In a robot joint, a frameless motor needs a housing that holds its stator and the rotor's rear bearing on one axis, and leads the motor's heat away.

Datum: the rear face of the sensor disc on which the housing stands. Heights run rearward, in mm; angles run counterclockwise, seen from behind.
- Disc: 114.6 across. Sixteen M4 screws on a 105 circle, the first at 0 degrees, with 7 mm heads, pass through housing and disc.
- A locating lip round the disc reaches to height 2, with a bore of 114.62.
- Stator: 90 across from 9 to 37, with windings from 6 to 40.
- Rear bearing: 37 outside, from 42 to 49. It locates the rotor both ways. A press sleeve must reach its inner ring, 28.8 across, from behind.
- Brake: stands on the housing at height 51, on three M3 studs on a 66 circle, at 0, 120 and 240 degrees, screwed in 5 deep.
- Motor lead: leaves rearward at 152 degrees; its plug needs an opening 22 wide.
- Strain gauge lead: leaves outward along the disc at 281 degrees and turns rearward on the 105 circle; it needs 4.8 x 5.

Motor torque is 2.2 N m for long periods. 80 a year.

Stator and bearing must be concentric, so both seats are bored in one cup, open toward the disc. The stator slides in until it meets a shoulder at height 37, and is bonded. The bearing slides into the back wall and is bonded too, as nothing else keeps it from moving forward. Behind it a 34 mm hole lets a sleeve reach the inner ring, while a 2 mm rim stops the outer one.

The side wall is 3 mm thick, 96 mm outside. That leaves 1 mm beside the heads of the M4 screws. The foot is a flange 114.6 mm across and 3 mm thick, which the lip centres.

The back wall is 9 mm thick, enough for blind M3 threads that don't open toward the windings. A 22 mm notch through back and side lets the motor's lead out with its plug on, and a small slot through side wall and foot does the same for the gauges.

6061-T6 aluminium carries the heat off and turns well from bar. The notches are milled afterwards.

The model, in FreeCAD:

```python
"""Large motor cup."""

import math
import FreeCAD as App
import Part
from FreeCAD import Vector

Z = Vector(0, 0, 1)
PITCH = {3: 0.5}
CLEAR = {4: 4.5}
pilot_play = 0.01
notch_r = 3.2
gauge_notch = (4.8, 5)

# The sizes of the joint cartridge. Its z runs from the casting's face into the casting; sizes across are radii.
body, lip = 59, 1.7
cross_w, flange = 16, 5
cup_l, disc_t = 30, 7
rim = (52.5, 16, 4)
stator, stator_gap, stator_l = 45, 6, 34
outer_ring, ball_w = 18.5, 7
posts = 33
lead_angle, notch = 152, (22, 22)
gauge_angle = 281

disc = body - lip
gear_z = cross_w + flange
disc_z = gear_z + cup_l
motor_z = disc_z + disc_t
stator_z = motor_z + stator_gap
wall_z = stator_z + stator_l + 2
brake_z = wall_z + ball_w + 2


def circle(r, count, start=0):
    return [(r * math.cos(a), r * math.sin(a)) for a in (math.radians(start + k * 360 / count) for k in range(count))]


def broken(profile):
    """The corners of a profile; a third number chamfers that corner."""
    points = []
    for before, (r, z, *edge), after in zip(profile[-1:] + profile[:-1], profile, profile[1:] + profile[:1]):
        for other in (before, after) if edge else ():
            far = math.dist(other[:2], (r, z))
            points.append((r + (other[0] - r) * edge[0] / far, z + (other[1] - z) * edge[0] / far))
        points += [] if edge else [(r, z)]
    return points


def half_section(profile):
    points = [Vector(r, 0, z) for r, z in broken(profile)]
    return Part.Face(Part.makePolygon(points + points[:1]))


def motor_cup_profile():
    r, shoulder, seat = stator + 3, stator_z + stator_l - 3, wall_z + ball_w
    return [(stator + 0.03, motor_z, 0.5), (disc, motor_z, 0.4), (disc, motor_z + 3), (r, motor_z + 3), (r, brake_z, 0.5), (outer_ring - 1.5, brake_z), (outer_ring - 1.5, seat),
            (outer_ring + pilot_play, seat), (outer_ring + pilot_play, wall_z, 0.4), (stator - 1, wall_z), (stator - 1, shoulder), (stator + 0.03, shoulder)]


post_angle, notch_under = 0, 4


def rim_holes():
    r, count, m = rim
    return [Part.makeCylinder(CLEAR[m] / 2, 3, Vector(x, y, motor_z)) for x, y in circle(r, count, 45)]


def rear_holes():
    """For the studs that hold the brake. A blind thread is drilled two pitches deeper."""
    d, depth = 3, brake_z - wall_z - 3
    core, under = d / 2 - PITCH[d] / 2, 2 * PITCH[d]
    tools = []
    for x, y in circle(posts, 3, post_angle):
        thread = Part.makeCylinder(d / 2, depth, Vector(x, y, brake_z - depth))
        tools.append(thread.fuse(Part.makeCylinder(core, under, Vector(x, y, brake_z - depth - under))))
    return tools


def gauge_way():
    """Where the notch for the gauges' lead starts and ends, on the radius."""
    return stator - 3, rim[0]


def lead_notch():
    width, inner = notch
    tool = Part.makeBox(40, width, 20, Vector(inner, -width / 2, wall_z - notch_under))
    tool = tool.makeFillet(notch_r, [e for e in tool.Edges if e.BoundBox.ZLength > 10])
    return tool.rotated(Vector(0, 0, 0), Z, lead_angle)


def gauge_slot():
    (start, end), r, z = gauge_way(), gauge_notch[0] / 2, motor_z
    outline = Part.Wire([
        Part.LineSegment(Vector(start, -r, z), Vector(end, -r, z)).toShape(),
        Part.Arc(Vector(end, -r, z), Vector(end + r, 0, z), Vector(end, r, z)).toShape(),
        Part.LineSegment(Vector(end, r, z), Vector(start, r, z)).toShape(),
        Part.Arc(Vector(start, r, z), Vector(start - r, 0, z), Vector(start, -r, z)).toShape(),
    ])
    return Part.Face(outline).extrude(Z * gauge_notch[1]).rotated(Vector(0, 0, 0), Z, gauge_angle)


def make_motor_cup():
    """The leads of motor and gauges leave by notches that pass their plugs.
    The sensor disc's rear face, from which the brief counts heights, lies on z = motor_z: 58 for the large joint."""
    part = half_section(motor_cup_profile()).revolve(Vector(0, 0, 0), Z, 360)
    part = part.cut(rim_holes() + rear_holes())
    part = part.cut(lead_notch())
    part = part.cut(gauge_slot())
    return part.removeSplitter()


result = make_motor_cup()
Part.show(result)
```
